Design the left cheek that carries a coil winder's swinging clamp bar. Sizes run from the swing axis; sideways, from the end face of the wing that holds the cheek.

- Wing: face 16 x 40 mm, 41 to 57 behind, 91 to 131 below.
- Bar: 12 mm journal in a 6901 bearing (24 x 6), 11 to 17 outside, kept in by a 34 mm square cap.
- Swing cylinder's mount, on the outer face: 27 ahead to 21 behind, 49 to 71 below.
- Rack guide, on the outer face: 18 to 38 behind, 21 above to 11 below.
- Cross rod, 8 mm: 11 ahead, 75 below, 10 deep, secured.
- Hose pin, 8 mm: 46 ahead, 3 below, standing 16 inward.

The cylinder (bore 32, 6 bar) pulls its mount down with 804 x 0.6 = 482 N, while the rack pushes the journal up equally. Workshop air, wire clippings; 150 a year.

Everything here hangs on one plate, so I mill it from 6061, 17 mm thick, and anodise it. That thickness puts the bearing flush with the outer face, where its cap can hold it. The seat is 6 mm deep, and a 21 mm bore behind it leaves a 1.5 mm shoulder for the outer ring.

The cylinder's pull and the rack's push are equal and opposite. Both act on this plate, 65 mm apart in height, so they cancel in it and do not lift the carriage. The cylinder's axis lies 26 mm further out than the middle of the bearing, though, and that leaves a couple of 482 x 26 = 12,500 N mm, which tips the top of the cheek outward. The upper wing screw, 32 mm above the wing's lower edge, holds it with 12,500 / 32 = 390 N, which is little for an M6.

Two M6 screws, sunk 7 mm, hold the cheek to its wing. Two M5 screws, sunk 6 mm, reach the mount from the inner face. The rack guide has its M5 threads in the cheek. The cross rod sits in a blind hole 11 mm deep, and an M4 set screw from the front stops it sliding.

Only the top 46 mm reaches forward, as a nose for the hose pin. Below it the front edge steps back 31 mm.

CAD program (OpenSCAD, mm):

```openscad
// Left clamp cheek.

$fn = 96;
eps = 0.01;

// Turns the z axis to point along each way.
RIGHT = [0, 90, 0];
LEFT = [0, -90, 0];
BACK = [-90, 0, 0];
FRONT = [90, 0, 0];

function pm(half, centre = 0) = [centre - half, centre + half];
function mid(span) = (span[0] + span[1]) / 2;
function size(span) = span[1] - span[0];
function inset(span, by) = [span[0] + by, span[1] - by];

// Every point with one value from each list.
function grid(xs, ys, zs) = [for (x = xs, y = ys, z = zs) [x, y, z]];

PITCH = [[3, 0.5], [5, 0.8]];
CLEARANCE = [[5, 5.5], [6, 6.6]];
COUNTERBORE = [[5, 10], [6, 11]];
BEARING_6901 = [12, 15.8, 24, 6];
PIN_GRIP = 0.02;
LEAD_IN = 0.4;
SPARE_HOLE_D = 3.3;
SWING_AXIS = [281, 851];
CHEEK_X = [388, 405];
CHEEK_Y = [256, 338];
CHEEK_Z = [712, 875];
CHEEK_NOSE = [225, 829];
HOSE_PIN_AT = [235, 848];
HOSE_PIN_X = [-396, -372];
HOSE_PIN_D = 8;
NOSE_SPARE_HOLE = [-mid(CHEEK_X), HOSE_PIN_AT[1]];
CHEEK_SIDE_HOLES = grid([-CHEEK_X[1]], [240], [845, 865]);
CAP_X = [CHEEK_X[1], 410];
WING_Y = [322, CHEEK_Y[1]];
WING_Z = [720, 760];
CROSS_ROD_X = pm(398);
CROSS_ROD_AT = [270, 776];
CROSS_ROD_D = 8;
CROSS_ROD_HOLE_D = 8.1;
SWING_AT = [-428, 278];
SWING_MOUNT_Z = [780, 792];
TRUNNION_SHOULDER = CHEEK_X[1] - BEARING_6901[3];

// Where each thread begins.
CHEEK_SCREWS = grid([CHEEK_X[0]], [mid(WING_Y)], inset(WING_Z, 8));
CROSS_ROD_SCREW = [-393, CROSS_ROD_AT[0] - CROSS_ROD_D / 2 - 6, CROSS_ROD_AT[1]];
CAP_SCREWS = grid([CAP_X[0]], pm(13, SWING_AXIS[0]), pm(13, SWING_AXIS[1]));
SWING_MOUNT_SCREWS = grid([-CHEEK_X[1]], pm(8, SWING_AT[1]), [mid(SWING_MOUNT_Z)]);
RACK_GUIDE_SCREWS = grid([-CHEEK_X[1]], [312], [846, 866]);

// The part's origin, in the machine: at the height of the underside, in the middle
// of the thickness and of the whole depth, nose included. It lies 139 below the
// swing axis and 0.5 behind it.
datum = [-mid(CHEEK_X), mid([CHEEK_NOSE[0], CHEEK_Y[1]]), CHEEK_Z[0]];

module facing(places, way) {
    for (at = places)
        translate(at) rotate(way) children();
}

// Blind hole going up from z = 0, with the drill's point.
module drilled(d, depth) {
    rotate_extrude()
        polygon([[0, -eps], [d / 2, -eps], [d / 2, depth], [0, depth + 0.3 * d]]);
}

// A bore with a lead-in at its mouth, which is its upper end.
module bearing_seat(d, depth) {
    rotate_extrude()
        polygon([
            [0, 0], [d / 2, 0], [d / 2, depth - LEAD_IN],
            [d / 2 + LEAD_IN, depth], [d / 2 + LEAD_IN, depth + eps], [0, depth + eps]
        ]);
}

// Clearance hole through what is clamped, and the counterbore above it.
module clearance_hole(d, grip, sink) {
    translate([0, 0, -eps])
        cylinder(d = lookup(d, CLEARANCE), h = grip + 2 * eps);
    translate([0, 0, grip])
        cylinder(d = lookup(d, COUNTERBORE), h = sink + eps);
}

// Thread two pitches past the tip, and the tap drill two pitches further.
module threaded_hole(d, length, grip) {
    pitch = lookup(d, PITCH);
    tapped = length - grip + 2 * pitch;
    translate([0, 0, -tapped])
        cylinder(d = d, h = tapped + eps);
    translate([0, 0, -tapped - 2 * pitch])
        cylinder(d = d - pitch, h = tapped + 2 * pitch);
}

module outline() {
    offset(r = -5) offset(delta = 5)
        polygon([
            [CHEEK_Y[0], CHEEK_Z[0]], [CHEEK_Y[1], CHEEK_Z[0]],
            [CHEEK_Y[1], CHEEK_Z[1]], [CHEEK_NOSE[0], CHEEK_Z[1]],
            CHEEK_NOSE, [CHEEK_Y[0], CHEEK_NOSE[1]]
        ]);
}

module clamp_cheek() {
    difference() {
        translate([CHEEK_X[0], 0, 0]) rotate([90, 0, 90])
            linear_extrude(size(CHEEK_X)) outline();

        facing([[CHEEK_X[0] - eps, SWING_AXIS[0], SWING_AXIS[1]]], RIGHT)
            cylinder(d = BEARING_6901[2] - 3, h = size(CHEEK_X) + 2 * eps);
        facing([[TRUNNION_SHOULDER, SWING_AXIS[0], SWING_AXIS[1]]], RIGHT)
            bearing_seat(BEARING_6901[2], BEARING_6901[3]);  // housing seat 6901
        facing([[CHEEK_X[0], CROSS_ROD_AT[0], CROSS_ROD_AT[1]]], RIGHT)
            drilled(CROSS_ROD_HOLE_D, CROSS_ROD_X[1] + 1 - CHEEK_X[0]);
        facing(CHEEK_SCREWS, RIGHT) clearance_hole(6, 10, 7);
        facing(CAP_SCREWS, RIGHT) threaded_hole(3, 12, size(CAP_X));
    }
}

translate(-datum)
difference() {
    mirror([1, 0, 0]) clamp_cheek();

    facing([[-CHEEK_X[0], HOSE_PIN_AT[0], HOSE_PIN_AT[1]]], LEFT)
        drilled(HOSE_PIN_D - PIN_GRIP, -CHEEK_X[0] - (HOSE_PIN_X[0] - 1));
    facing(CHEEK_SIDE_HOLES, RIGHT) drilled(SPARE_HOLE_D, 3);
    facing([[NOSE_SPARE_HOLE[0], CHEEK_NOSE[0], NOSE_SPARE_HOLE[1]]], BACK)
        drilled(SPARE_HOLE_D, 3);

    facing(SWING_MOUNT_SCREWS, RIGHT) clearance_hole(5, 11, 6);
    facing(RACK_GUIDE_SCREWS, LEFT) threaded_hole(5, 40, 31);
    // Grub screw onto the cross rod
    facing([CROSS_ROD_SCREW], FRONT)
        translate([0, 0, -7]) cylinder(d = 4, h = 11 + eps);
}
```
